In the lift of a 300 kg carrier robot, one pinion turns two 54-tooth gears of module 2, which stand on opposite sides at 72 mm centres and must turn three times slower. It sits on a gearbox shaft of 14 mm with a 5 mm key; measured from the shaft's collar, the shaft is 25 mm long, the gears lie between 12 and 32 mm, and a 25 x 37 x 7 mm ball bearing between 34 and 41 mm supports the free end. Rated torque is 40 N m at 30 rpm, one gear can load its teeth with 2.05 kN while the sum pushes the pinion sideways with 2.4 kN, and 300 are made a year in a dry indoor machine.

A ratio of three fixes 18 teeth, which is just enough to avoid undercut at 20°. The pitch diameter is 36 mm. With a 20 mm face and a form factor of 0.31, the worst tooth sees 2,050/(20 x 2 x 0.31) = 165 MPa. That suits 42CrMo4 with induction-hardened teeth.

The blank is turned, broached and hobbed, and bore and journal are ground last. A 12 mm hub, 30 mm in diameter, spans the space from collar to gears. Its M4 set screw bears on the key and keeps the pinion from creeping.

Beyond the teeth, a shoulder of 28 mm, 2 mm high, meets only the bearing's inner ring. The journal is ground to 25.012 mm for a light press. The bore and keyway run right through the 42 mm length, so one pass of the broach cuts the keyway, and about 3 mm of steel is left over it in the journal.

The model, in CadQuery:

```python
"""Lift pinion."""

import math
import cadquery as cq

BEARING_W = 12
SPACER_L = 10
PRESS = 0.012
MODULE, BACKLASH = 2, 0.08
LIFT_PINION = 18
CRANK_T = 20
JOURNAL = 25
JOURNAL_SHOULDER = (28, 2)
OUTBOARD_W = 7
BEARING_X = 84
OUTPUT_D = 14
COLLAR = 10
PINION_HUB = 30
CRANK_X = BEARING_X + BEARING_W + SPACER_L
BOTH = (-1, 1)


def gear_outline(teeth):
    """Involute teeth of 20 degrees, with one on the x axis."""
    pitch = MODULE * teeth / 2
    base, tip, root = pitch * math.cos(math.radians(20)), pitch + MODULE, pitch - 1.25 * MODULE
    involute = lambda r: math.tan(a := math.acos(min(base / r, 1))) - a
    half = lambda r: (math.pi * MODULE / 2 - BACKLASH) / (2 * pitch) + involute(pitch) - involute(r)
    polar = lambda r, a: cq.Vector(r * math.cos(a), r * math.sin(a), 0)
    start, step, edges = max(base, root + 0.3 * MODULE), 2 * math.pi / teeth, []
    foot, radii = half(start) + 0.22 * MODULE / root, (start, (2 * start + 3 * tip) / 5 - 0.3 * MODULE, tip)
    for a in (k * step for k in range(teeth)):
        for s in BOTH:
            edges.append(cq.Edge.makeThreePointArc(*(polar(r, a + s * half(r)) for r in radii)))
            edges.append(cq.Edge.makeTangentArc(polar(start, a + s * half(start)), polar(-1, a + s * half(start)), polar(root, a + s * foot)))
        edges.append(cq.Edge.makeThreePointArc(*(polar(tip, a + s * half(tip)) for s in (-1, 0, 1))))
        edges.append(cq.Edge.makeThreePointArc(*(polar(root, a + b) for b in (foot, step / 2, step - foot))))
    return cq.Wire.assembleEdges(edges)


PINION_KEY, PINION_KEY_TOP = 5, 9.3  # DIN 6885 on a 14 shaft
LIFT_PINION_HUB = CRANK_X - BEARING_X - COLLAR
LIFT_PINION_W = CRANK_T
JOURNAL_L = JOURNAL_SHOULDER[1] + OUTBOARD_W + 1
teeth = LIFT_PINION
hub = LIFT_PINION_HUB
width = LIFT_PINION_W
journal = JOURNAL_L

top, (shoulder, high), seat = hub + width, JOURNAL_SHOULDER, (JOURNAL + PRESS) / 2

gear = cq.Workplane("XY").add(gear_outline(teeth)).toPending().extrude(width).translate((0, 0, hub))
end = (
    cq.Workplane("XZ", origin=(0, 0, top))
    .polyline([(0, 0), (shoulder / 2, 0), (shoulder / 2, high), (seat, high), (seat, journal - 1), (seat - 1, journal), (0, journal)])
    .close()
    .revolve(360, (0, 0, 0), (0, 1, 0))
)
keyway = cq.Workplane("XY").box(PINION_KEY_TOP, PINION_KEY, top + journal, centered=(False, True, False))
bore = (
    cq.Workplane("YZ", origin=(PINION_HUB / 2, 0, hub / 2))
    .circle(4 / 2)
    .extrude(-(PINION_HUB / 2 - PINION_KEY_TOP + 1))
)

result = (
    cq.Workplane("XY")
    .circle(PINION_HUB / 2)
    .extrude(hub)
    .union(gear)
    .union(end)
    .faces("<Z")
    .workplane(origin=(0, 0, 0))
    .cskHole(OUTPUT_D, OUTPUT_D + 1, 90)
    .cut(keyway)
    .cut(bore)
)
```
